The rotor of a high-speed spindle motor has its magnets glued round the shaft. At full speed they would fly off, so something must hold them down.

- Magnets: a closed ring, 34.5 mm outside and 100 mm long, 2.2 mm thick, mean radius 16.2 mm, density 7,500 kg/m³.
- The magnets must stay pressed on the shaft at 25,000 rpm, with at least twice the pressure that they pull with.
- Stator bore round the rotor: 37 mm. Nothing may touch it.
- A balance ring, 36 mm outside, closes each end of the magnets. The rear one is fitted last, so the rear end is open at assembly.
- The stator's current alternates at 833 Hz, and the ripple in its field must not heat the part.
- It runs inside the closed housing, away from cutting fluid.
- Yearly need: 300.

At 25,000 rpm the magnets pull outward with 7,500 × 0.0022 × 0.0162 × 2,618² = 1.8 MPa. A loose band would press only after they had lifted, so this one is made tight: its bore is 34.42 mm for a 34.5 mm ring.

That 0.08 mm stretches it by 0.23%. With glass fibre at 45 GPa, and counting 0.75 mm of the 0.79 mm wall, it presses with 0.0023 × 45,000 × 0.75 / 17.25 = 4.5 MPa, more than twice the pull.

I chose filament-wound glass fibre because its fibres run round the rotor, where the load is, and because it conducts no current. A metal band would be heated by the ripple in the stator's field.

The wound tube is bored on a lathe and cut to 100 mm, the length of the magnets. It is 36 mm outside, which leaves a little under 0.5 mm to the stator once it is stretched. Chamfers of 0.4 mm in the bore help it over the magnets' edge.

CAD program (build123d, mm):

```python
"""Rotor band."""

from collections import namedtuple
from build123d import *

EDGE = 0.4  # chamfer on turned edges
Turned = namedtuple("Turned", "outside inside grooves recesses", defaults=((), ()))


def steps(*rows, bore=False):
    """Contour from rows of (diameter, end[, front chamfer, rear chamfer]), with its proud corners chamfered."""
    way, start, points = -1 if bore else 1, 0, []
    beside = [-1000 * way, *(row[0] for row in rows), -1000 * way]
    for k, (d, end, *chamfers) in enumerate(rows):
        front, rear = (max(0, min(c, way * (d - other) / 2)) for c, other in zip(chamfers or (EDGE, EDGE), beside[k::2]))
        points += [(d - 2 * way * front, start), (d, start + front), (d, end - rear), (d - 2 * way * rear, end)]
        start = end
    return list(dict.fromkeys((round(d, 3), round(z, 3)) for d, z in points))


def bores(*rows):
    return steps(*rows, bore=True)


STACK_L = 100
MAGNET_D = 34.5
BAND_D = 36
BAND_FIT = 0.08  # the band presses on the magnets with twice what they pull at 25,000 rpm
BAND = Turned(steps((BAND_D, STACK_L, 0, 0)), bores((MAGNET_D - BAND_FIT, STACK_L)))


def section(piece):
    """Sketches the half section of a turned piece."""
    Polygon(*[(d / 2, z) for d, z in piece.outside + piece.inside[::-1]], align=None)
    for grooves, side in ((piece.grooves, Align.MIN), (piece.recesses, Align.MAX)):
        for d, z, width in grooves:
            with Locations((d / 2, z)):
                Rectangle(d / 2, width, align=(side, Align.CENTER), mode=Mode.SUBTRACT)


piece = BAND

with BuildPart() as part:
    with BuildSketch(Plane.XZ):
        section(piece)
    revolve(axis=Axis.Z)

result = part.part
```
